Two of these equal halves form the hand-turned nut that locks a drone's folding arm open and slides back along its 30 mm tube to release it. With x along the tube from the pivot's plane, the nut goes over a half-round nose 48 mm in diameter with 2 mm thread ridges at x = 23, 29 and 35 (two starts, lead 12), seats on a cone from 48 mm at x = 50 to 46.4 at 55, and covers a 45.6 mm ferrule that ends at x = 72 and carries an O-ring 47.4 mm across its outside. Four 2.9 x 9.5 mm tapping screws join the halves. The joint bears 42 N m in flight, gloved hands turn the nut in dust and spray, the maker has no unscrewing mould cores, and 24,000 halves are needed a year.

Split lengthwise, the thread draws straight off a plain core, and the nut can be closed round the tube. The ridges stop 6 mm short of the joint face, where they would otherwise catch in the mould. PA6-GF30 takes the hoop load as the cone wedges nose and ferrule together.

The half is 54 mm long, with a 28.5 mm outer radius. Its thread has 0.3 mm of play, so the cone and not the thread centres the joint. The end lip, bored 30.3 mm, guides the nut on the tube and stands 2 mm off the ferrule when locked, so the cone always seats first.

Each half has two clearance holes on one side and two pilot holes on the other, so one mould serves both. The lugs reach 34 mm from the axis and give gloves a hold. The lugs are cored out, but the wall round the ferrule stays solid and 5.3 mm thick, against 2.2 mm over the thread. The mould must be gated at that thick end, so that it packs out, and the first mouldings cut open there to look for voids.

CAD program (CadQuery, mm):

```python
"""Sleeve half. Two of these, screwed together, are the nut that locks the fold.

Here x runs from the nut's threaded end, which lies 23 mm from the pivot's plane when locked.
"""

import math
import cadquery as cq

DRAFT = 1
ROOT_ROUND = 0.8
NOSE_R = 24
NEST_R = 20
CONE_FROM, CONE_TO, CONE_R = 50, 55, 23.2  # the sleeve seats on this cone and wedges nose and ferrule together
LEAD, RIDGE_H, RIDGE_W, THREAD_PLAY = 12, 2, 4.1, 0.3  # two starts
NOSE_RIDGES = (23, 29, 35)
OUTER_L = 72
TUBE_D = 30
SLEEVE_L, SLEEVE_R, SLEEVE_LIP = 54, 28.5, 3
LIP_GAP = 2  # between the sleeve's lip and the ferrule, so that the cone seats first
SLEEVE_LOCKED = OUTER_L + LIP_GAP + SLEEVE_LIP - SLEEVE_L
SLEEVE_SCREWS, SLEEVE_SCREW_R, SLEEVE_LUG, SLEEVE_EAR = (14, 40), 30.5, 8, 34
SIDES = (1, -1)


def tan(angle):
    return math.tan(math.radians(angle))


def prism(x0, x1, z0, z1, height, draft):
    """A block that rises from the joint face along +y; it narrows by the draft as it goes."""
    plane = cq.Workplane("ZX", origin=((x0 + x1) / 2, 0, (z0 + z1) / 2))
    return plane.rect(abs(z1 - z0), abs(x1 - x0)).extrude(height, taper=draft)


def recess(x0, x1, z0, z1, depth, radius, draft=DRAFT):
    """A room that is open at the joint face, with its corners and its floor rounded."""
    return prism(x0, x1, z0, z1, depth, draft).edges("not <Y").fillet(radius)


def lock_ridge(root, crest, flank=30):
    """Half a turn of the fold's right-hand lock thread about X; it starts on -z at x = 0."""
    foot = root + 0.3
    wide, narrow = RIDGE_W / 2 + 0.3 * tan(flank), RIDGE_W / 2 - (root - crest) * tan(flank)
    return (
        cq.Workplane("XZ")
        .polyline([(foot, -wide), (crest, -narrow), (crest, narrow), (foot, wide)])
        .close()
        .sweep(cq.Workplane(obj=cq.Wire.makeHelix(LEAD, LEAD / 2, root)), isFrenet=True)
        .rotate((0, 0, 0), (0, 1, 0), 90)
    )


bore, lip, (first, last) = NOSE_R + RIDGE_H + THREAD_PLAY, SLEEVE_L - SLEEVE_LIP, SLEEVE_SCREWS
grooves = [p for x in range(12, 45, 6) for p in ((x - 1.2, SLEEVE_R), (x, SLEEVE_R - 0.3), (x + 1.2, SLEEVE_R))]

# (x, radius); a third number rounds that corner
profile = [
    (0, bore + 0.5), (0.4, SLEEVE_R), *grooves, (SLEEVE_L - 0.8, SLEEVE_R, 4.5), (SLEEVE_L, TUBE_D / 2 + 0.15),
    (lip, TUBE_D / 2 + 0.15), (lip - 0.01, NEST_R), (lip - 0.5, CONE_R + 0.02, ROOT_ROUND), (CONE_TO - SLEEVE_LOCKED, CONE_R + 0.02),
    (CONE_FROM - SLEEVE_LOCKED - 1, NOSE_R + 0.18), (25, NOSE_R + 0.18), (23, bore, ROOT_ROUND), (0.6, bore),
]
section = cq.Sketch().polygon([corner[:2] for corner in profile + profile[:1]])
for u, v, radius in (corner for corner in profile if len(corner) == 3):
    section = section.vertices(cq.selectors.NearestToPointSelector((u, v, 0))).fillet(radius).reset()
half = cq.Workplane("XZ").placeSketch(section).revolve(180, (0, 0, 0), (-1, 0, 0))

for s in SIDES:
    half = half.union(prism(first - 5, last + 5, s * (bore + 0.3), s * SLEEVE_EAR, SLEEVE_LUG, 3))
    half = half.cut(recess(first + 4, last - 4, s * (SLEEVE_R - 0.5), s * (SLEEVE_EAR - 2.2), SLEEVE_LUG - 2.2, ROOT_ROUND))

ridge = lock_ridge(bore, bore - RIDGE_H)
room = cq.Workplane("XY").box(lip - 0.5, 40, 80, centered=False).translate((0.5, 6, -40))  # the thread stops short of the joint face
for x in NOSE_RIDGES:
    half = half.union(ridge.translate((x - SLEEVE_LOCKED, 0, 0)).intersect(room))

half = half.cut(recess(last - 5, last + 4, -CONE_R - 2, -CONE_R - 4.2, 5.5, ROOT_ROUND))  # cores the thick place

spread = SLEEVE_LUG * tan(DRAFT)
for x in SLEEVE_SCREWS:
    clearance = cq.Workplane("ZX", origin=(x, 0, SLEEVE_SCREW_R)).circle(3.1 / 2).extrude(3)
    head = cq.Workplane(
        obj=cq.Solid.makeCone(5.9 / 2, 5.9 / 2 + spread, SLEEVE_LUG, cq.Vector(x, 3, SLEEVE_SCREW_R), cq.Vector(0, 1, 0))
    )
    pilot = cq.Workplane("ZX", origin=(x, 0, -SLEEVE_SCREW_R)).circle(2.35 / 2).extrude(SLEEVE_LUG - 1)
    slot = (
        cq.Workplane("XZ", origin=(x, 3 + SLEEVE_LUG, (SLEEVE_SCREW_R + SLEEVE_EAR + 1) / 2))
        .rect(2 * 2.7 + 2 * spread, SLEEVE_EAR + 1 - SLEEVE_SCREW_R + 2 * spread)
        .extrude(SLEEVE_LUG, taper=DRAFT)
    )
    half = half.cut(clearance).cut(head).cut(pilot).cut(slot)

result = half
```
